A 5 V regulator in a TO-220 case stands upright on a circuit board and sheds up to 0.3 W in still room air: it brings 12 V down to 5 V at 30 mA, and draws up to 8 mA itself. Its metal tab is 10 mm wide and 1.3 mm thick, with a hole 15.5 mm above the board; an M3 x 5 screw comes through it from the far side. In front of the tab there is 6.4 mm of room before a wire, which also arches over at a height of 22 mm. Only one cooler is needed a year, and it must hang on the tab alone.

The heat is modest, so the aim is as much surface as the room allows. I mill the part from 6061 and anodise it black, which helps it to radiate.

It measures 12 by 6 by 18 mm and stays clear of the wire. The back is faced flat to bear on the tab. Three upright grooves, 3 mm deep, leave four fins, and air can rise between them. The whole sink offers about 8.6 cm² to the air. Its lower end hangs 2 mm above the board, so air can also enter the grooves from below. A sink 20 mm tall would offer about 9 cm², but it would stand on the board with no gap: it wouldn't hang on the tab alone, and air could enter the grooves only from the front.

The base is 3 mm thick and carries an M3 thread 15.5 mm above the board, which is 13.5 mm from the sink's lower end, so no nut is needed. After the tab, 3.7 mm of the screw remain, and its tip comes 0.7 mm through the base. For that reason the middle groove is 3.5 mm wide, while the outer two are 1.5 mm.

The part in OpenSCAD (millimetres):

```openscad
// Heat sink. Its back (y = 0) bears on the regulator's TO-220 tab; z = 0 is the board.

$fn = 96;
eps = 0.01;

tab_hole_z = 15.5;
sink_w = 12;
sink_d = 6;
sink_h = 18;
sink_base = 3;
sink_screw_d = 3;
sink_gap = 2;  // between the board and the lower end, for air
sink_grooves = [[-3.75, 1.5], [0, 3.5], [3.75, 1.5]];  // middle, width

module sink_profile() {
    difference() {
        translate([-sink_w / 2, -sink_d]) square([sink_w, sink_d]);
        for (groove = sink_grooves)
            translate([groove[0] - groove[1] / 2, -sink_base - sink_d])
                square([groove[1], sink_d]);
    }
}

module sink() {
    difference() {
        translate([0, 0, sink_gap]) linear_extrude(sink_h) sink_profile();
        translate([0, eps, tab_hole_z]) rotate([90, 0, 0])
            cylinder(d = sink_screw_d, h = sink_base + 2 * eps);
    }
}

sink();
```
